- The half-ring frame that holds a desk globe's ball on its axis; brass-coloured and visible all round.
- Datum: the ball's centre, with the polar axis through it.
- The ball has a radius of 75 mm, and 77 mm over its pole caps. It rests on the frame at the south cap and may float 6.5 mm north before the frame stops it. The map must clear the frame by 2 mm throughout.
- A 4 mm axle passes freely through the south end and screws into the north end, M4. Nuts 8.5 mm across seat 92 mm south and 97 mm north of the datum.
- A collar 13 mm across meets the frame 93 mm from the datum, in the ring's plane and 25 degrees from the south axis. An M5 screw enters there by 9.6 mm.
- Load: 60 N parallel to the screw, on the north nut, 103 mm from the datum.
- One hole at most can be cored from the side.
- 20,000 a year.

Ring, two sleeves and stem boss are one A380 aluminium die casting, so no joint can pull the pole bores out of line. It parts in its middle plane, with 3 degrees of draft on the ring's edges. The one side core goes to the boss; the sleeves are cast solid and drilled in one jig.

The ring is 12.5 mm wide and 4 mm thick. With a 44 mm lever to its widest point, 60 N gives 25 MPa. Its inner radius is 82 mm, about a centre 2.5 mm north of the ball's and 2 mm beyond the axis, so the map still clears it by 2.5 mm at the top of the float.

The 15 mm south sleeve carries the ball, and the 13.5 mm north one stops it. Both are 9.5 mm across. The boss is 14 mm across and 14.5 mm long, with 11 mm of thread in a blind hole. The casting is brass plated.

The part in CadQuery (millimetres):

```python
"""Meridian. Its origin is the ball's centre, and its Z the polar axis."""

import math
import cadquery as cq

BALL_R = 75
TILT = 25
DRAFT = 1  # of the sleeves' and boss's far ends
CAP_H = 2
CAP_TOP = BALL_R + CAP_H
ARC_R, ARC_W = 94.5, 12.5  # outside radius and width
ARC_T = 4  # thickness
ARC_OFFSET, ARC_RISE = 2, 2.5
ARC_DRAFT = 3
BLEND_R = 2
NORTH_OUT, SOUTH_OUT = ARC_R + ARC_RISE, ARC_R - ARC_RISE  # the sleeves' outer faces, from the ball's centre
SLEEVE_D, NORTH_SLEEVE_L = 9.5, 13.5
SOUTH_SLEEVE_L = SOUTH_OUT - CAP_TOP  # the ball rests on it
SLEEVE_BORE = 4.2  # of the south sleeve; the north one is tapped for the axle
BOSS_D = 14
BOSS_L = 14.5
BOSS_SEAT = 93  # below the ball's centre
BOSS_THREAD_L, BOSS_HOLE_L = 11, 12.2
AXLE_D = 4
SCREW_D = 5
SCREW_PITCH = 0.8
SIN, COS = math.sin(math.radians(TILT)), math.cos(math.radians(TILT))
# The seats' normals point at the ball
NORTH_SEAT = cq.Plane(origin=(0, 0, NORTH_OUT), xDir=(-1, 0, 0), normal=(0, 0, -1))
SOUTH_SEAT = cq.Plane(origin=(0, 0, -SOUTH_OUT), xDir=(1, 0, 0), normal=(0, 0, 1))
STEM_SEAT = cq.Plane(origin=(BOSS_SEAT * SIN, 0, -BOSS_SEAT * COS), xDir=(COS, 0, SIN), normal=(-SIN, 0, COS))


def lean(height, angle=DRAFT):
    return height * math.tan(math.radians(angle))


def boss(seat, d, length):
    """A round boss on its seat, whose far end is drafted from the die's parting."""
    side = cq.Plane(origin=seat.origin, xDir=seat.yDir, normal=seat.xDir)
    roof = (
        cq.Workplane(side)
        .polyline([(-d, 0), (d, 0), (d, length - lean(d)), (0, length), (-d, length - lean(d))])
        .close()
        .extrude(d, both=True)
    )
    return cq.Workplane(seat).circle(d / 2).extrude(1.5 * length).intersect(roof)


def bore(seat, d, depth):
    return cq.Workplane(seat).circle(d / 2).extrude(depth)


drilled = True

inner_r, half_t, edge = ARC_R - ARC_W, ARC_T / 2, lean(ARC_T / 2, ARC_DRAFT)
centre = (-ARC_OFFSET, 0, ARC_RISE)
meridian = (
    cq.Workplane("XY", origin=centre)
    .polyline([
        (inner_r, 0), (inner_r + edge, -half_t), (ARC_R - edge, -half_t),
        (ARC_R, 0), (ARC_R - edge, half_t), (inner_r + edge, half_t),
    ])
    .close()
    .revolve(360, (0, 0, 0), (0, 1, 0))
    .intersect(cq.Workplane("YZ").rect(4 * ARC_R, 4 * ARC_R).extrude(2 * ARC_R))
    .union(boss(NORTH_SEAT, SLEEVE_D, NORTH_SLEEVE_L))
    .union(boss(SOUTH_SEAT, SLEEVE_D, SOUTH_SLEEVE_L))
    .union(boss(STEM_SEAT, BOSS_D, BOSS_L))
)
roots = meridian.edges().filter(
    lambda e: e.geomType() == "LINE" and abs(abs(e.Center().y) - half_t) < 0.01
)
meridian = roots.fillet(BLEND_R)
if drilled:
    meridian = (
        meridian
        .cut(bore(NORTH_SEAT, AXLE_D, NORTH_SLEEVE_L + 1))  # tapped through
        .cut(bore(SOUTH_SEAT, SLEEVE_BORE, SOUTH_SLEEVE_L + 1))
        .cut(bore(STEM_SEAT, SCREW_D, BOSS_THREAD_L))  # tapped
        .cut(bore(STEM_SEAT, SCREW_D - SCREW_PITCH, BOSS_HOLE_L))
    )

result = meridian
```
